- Insulates one end of a wound motor tooth and guides its wire. The same cap serves both ends; 1.44 million a year.
- Datum: end of the steel stack, z = 0; x from the motor's axis, y from the tooth's centreline.
- Steel: tooth 6 mm wide from x = 24.5 to 33.4, yoke beyond, and a 2 mm hole at (34.8, 0).
- Liners, 0.25 mm thick, stand 2.5 mm out of the stack along both flanks.
- Coil: 0.8 mm wire, 0.855 over enamel, in five layers that build 4.5 mm high over the tooth's end.
- The wire's ends must stand upright at (34.92, 3.68) and (34, -6.64); the second crosses over at z = 6.5.
- A connection board, 1.6 mm thick, lies at z = 8.5, with a 1.8 mm locating hole at (34.4, -1.5) and 1.1 mm holes for the wires, which end at z = 10.7. Resin covers the board by 1.3 mm.
- Inner limit x = 23.5, outer limit radius 36.9. The teeth stand 30° apart, with a 0.25 mm film midway between each two. Winding at about 110 °C; resin is moulded round it later.

The wire needs a smooth saddle, two walls and slots for its ends, which a moulding gives in one piece. Glass-filled PBT stands the winding's heat and tension. Everything draws along z, so the mould simply opens and shuts on the face that meets the steel.

The saddle is 3.6 mm high with 1 mm corners, and 6 mm wide, so that the liners lap its sides. The coil then ends at about 8.1 mm, below the 8.5 mm cheeks that carry the board. The inner cheek is 1 mm thick, to stay clear of the rotor. The outer one has room for 2 mm.

Two 1 mm slots in the outer cheek guide the wire ends in y. Their floors differ, 2.5 and 5.5 mm, because the start leaves under the coil and the finish over it. Both slots are open along x, where only the wire's own bend places it, and the board's holes leave it 0.12 mm each way. So a comb must line the ends up while the board goes on. A 1.9 mm peg locates the cap in the steel, and a 1.6 mm peg leads the board over the wires.

CAD program (FreeCAD, mm):

```python
"""Tooth end cap. The saddle that the wire runs over, between two cheeks. Two slots in the outer one guide the coil's ends sideways, and its peg leads the connection board over them."""

import math
import FreeCAD as App
import Part
from FreeCAD import Vector

TOOTH_W = 6
SLOT_IN, SLOT_OUT = 24.5, 33.4  # from the axis to the back of the tip, and to the yoke
PEG_AT, PEG_D, PEG_L = 34.8, 2, 2
LINER_T = 0.25
LINER_PROUD = 2.5  # the liner laps the end cap so far: 2.75 of creepage from the wire to the core
END_CAP_H, FOOT_H, FOOT_TO, SADDLE_H, SADDLE_R = 8.5, 1, 36.2, 2.6, 1
CHEEK_IN_W, CHEEK_IN_T, CHEEK_OUT_W, CHEEK_OUT_T, WIRE_SLOT = 11.6, 1, 16.8, 2, 1
WIRE_PITCH = 0.86
NEST_PITCH = 0.74
CLIMB_ROOM = 0.12  # beside the turn that climbs to the next layer, at either wall of the slot
LAYERS = (9, 9, 9, 9, 7)
LEAD_BEND_R = 1.1
FINISH_H = 6.5
FINISH_AT = 34
BOARD_T = 1.6
BOARD_PEG_AT = (SLOT_OUT + CHEEK_OUT_T / 2, -1.5)
BOARD_PEG_D = 1.6
RESIN_COVER = 1.3
PEG_PLAY = 0.05
MOULD_DRAFT = 0.6


def lean(height, degrees):
    return height * math.tan(math.radians(degrees))


FLANK = TOOTH_W / 2 + LINER_T  # the first layer lies on the liner


def layer_side(layer):
    return FLANK + WIRE_PITCH / 2 + layer * NEST_PITCH


def coil_legs():
    """Where the wire runs along the tooth, down one flank and up the other, as (x, y, layer). Each leg lies half a pitch on from the one before;
    the layers run inward and outward in turn, and change behind the stack."""
    last, legs = 2 * LAYERS[0] - 1, []
    for layer, turns in enumerate(LAYERS):
        for k in range(2 * turns):
            place = last - k if layer % 2 else k
            room = CLIMB_ROOM * ((place > 0) + (place == last))
            legs.append((SLOT_OUT - LINER_T - (place + 1) * WIRE_PITCH / 2 - room, (-1) ** k * layer_side(layer), layer))
    return legs


COIL_START, COIL_END = (coil_legs()[0][0] + 2 * LEAD_BEND_R, coil_legs()[0][1]), (FINISH_AT, coil_legs()[-1][1])


def cheek(x, thickness, width):
    """A plate that stands on z = 0, from x outward, with draft on its four sides."""
    d = lean(END_CAP_H, MOULD_DRAFT)
    plate = Part.makeWedge(x, 0, -width / 2, -width / 2 + d, x + d,
                           x + thickness, END_CAP_H, width / 2, width / 2 - d, x + thickness - d)
    plate.rotate(Vector(0, 0, 0), Vector(1, 0, 0), 90)
    return plate


saddle_l = SLOT_OUT - SLOT_IN + 0.4
saddle_top = SADDLE_H + SADDLE_R
saddle = Part.makeBox(saddle_l, 2 * FLANK, saddle_top, Vector(SLOT_IN - 0.2, -FLANK, 0))
saddle = saddle.makeFillet(SADDLE_R, [e for e in saddle.Edges
                                      if abs(e.CenterOfMass.y) > FLANK - 0.01 and e.CenterOfMass.z > saddle_top - 0.01])
saddle = saddle.common(Part.makeBox(saddle_l, TOOTH_W, END_CAP_H, Vector(SLOT_IN - 0.2, -TOOTH_W / 2, 0)))

# the foot on the yoke
foot = Part.makeBox(FOOT_TO - SLOT_OUT, TOOTH_W + 2, FOOT_H, Vector(SLOT_OUT, -(TOOTH_W + 2) / 2, 0))

cap = saddle.multiFuse([
    foot,
    cheek(SLOT_IN - CHEEK_IN_T, CHEEK_IN_T, CHEEK_IN_W),
    cheek(SLOT_OUT, CHEEK_OUT_T, CHEEK_OUT_W),
]).removeSplitter()

for (_, y), floor in ((COIL_START, LINER_PROUD), (COIL_END, FINISH_H - 1)):
    low = WIRE_SLOT / 2
    high = low + lean(END_CAP_H - floor, MOULD_DRAFT)
    profile = Part.makePolygon([
        Vector(SLOT_OUT, y - low, floor),
        Vector(SLOT_OUT, y + low, floor),
        Vector(SLOT_OUT, y + high, END_CAP_H),
        Vector(SLOT_OUT, y - high, END_CAP_H),
        Vector(SLOT_OUT, y - low, floor),
    ])
    cap = cap.cut(Part.Face(profile).extrude(Vector(CHEEK_OUT_T, 0, 0)))

peg = Part.makeCylinder(PEG_D / 2 - PEG_PLAY, PEG_L, Vector(PEG_AT, 0, -PEG_L))
board_peg = Part.makeCylinder(BOARD_PEG_D / 2, BOARD_T + RESIN_COVER, Vector(*BOARD_PEG_AT, END_CAP_H))
cap = cap.multiFuse([peg, board_peg]).removeSplitter()

top = END_CAP_H + BOARD_T + RESIN_COVER
ends = [e for e in cap.Edges if e.CenterOfMass.z < -PEG_L + 0.01 or e.CenterOfMass.z > top - 0.01]
cap = cap.makeChamfer(0.3, ends)

result = cap
Part.show(result)
```
